- Carries one arm of a serving robot out from its spine. 400 a year.
- Datum: spine axis at shoulder height; x outward, y rearward, z up.
- Inner end: welded to the spine's flat side at x 20, which is 40 wide.
- Outer end: welded to a plate, 76 × 64, whose inner face crosses the axis at x 129.8 and is turned 9°, so that the arm toes in toward the front.
- Shell posts clamp on its front and rear at y ±20, by M5 bolts in sleeves of 10 diameter at x 58 and 88.
- M6 cap screws, heads 10 across, are driven into the plate from the spine's side, 19 and 22 above and below the axis.
- Worst load: 98 N down, 273 ahead of the axis and at x 146.

The load hangs far ahead, so it mostly twists the bar: 98 N × 0.273 m = 27 N m. A closed tube resists that best. I saw it from 40 × 20 × 3 rectangular tube in S235, which welds to spine and plate.

The 40 mm side lies fore and aft: it matches the spine's face and puts both faces at y ±20 for the posts. The height is only 20, so the nearest screw heads stay 4 mm clear and a driver passes above and below.

The outer end is mitred by 9°, which sets the arm's toe-in without a wedge.

Cross holes of 10.2 take the sleeves. Beside them the twist gives about 15 MPa, even with no help from the sleeves. At the spine, bending adds 98 × 126 / 1,780 = 7 MPa.

The model, in build123d:

```python
"""Shoulder bar."""

import math
from build123d import *

SHOULDER_X, SHOULDER_Z, TOE_IN = 188.5, 1110, 9
TUBE, TUBE_WALL, BAR_H, BAR_WALL = 40, 2, 20, 3
SHOULDER_PLATE_T = 6
SLEEVE_HOLE = 10.2
CHEST_POSTS, BACK_POSTS = [(-58, SHOULDER_Z), (58, SHOULDER_Z), (0, 1062)], [(-88, SHOULDER_Z), (88, SHOULDER_Z), (0, 1035)]
CORE = 20
ROOT_L = 42
ROOT_FACE = CORE / 2 + ROOT_L  # from the arm's middle
BAR_END = SHOULDER_X - (ROOT_FACE + SHOULDER_PLATE_T) / math.cos(math.radians(TOE_IN))


def polar(radius, angle, z=0):
    return (radius * math.cos(math.radians(angle)), radius * math.sin(math.radians(angle)), z)


def facing(point, way):
    """A place whose z points along way."""
    return Location(Plane(point, z_dir=way))


def box_tube(width, height, wall=TUBE_WALL):
    with BuildSketch(mode=Mode.PRIVATE) as section:
        RectangleRounded(width, height, 1.5 * wall)
        RectangleRounded(width - 2 * wall, height - 2 * wall, 0.5 * wall, mode=Mode.SUBTRACT)
    return section.sketch


BAR_HOLES = [CHEST_POSTS[1][0], BACK_POSTS[1][0]]

with BuildPart() as bar:
    with BuildSketch(Plane.YZ.offset(TUBE / 2)):
        add(box_tube(TUBE, BAR_H, BAR_WALL))
    extrude(amount=SHOULDER_X)
    split(bisect_by=Plane((BAR_END, 0, 0), z_dir=polar(1, -TOE_IN)), keep=Keep.BOTTOM)
    with Locations(*[facing((x, 0, 0), (0, 1, 0)) for x in BAR_HOLES]):
        Cylinder(SLEEVE_HOLE / 2, 2 * TUBE, mode=Mode.SUBTRACT)

result = bar.part
```
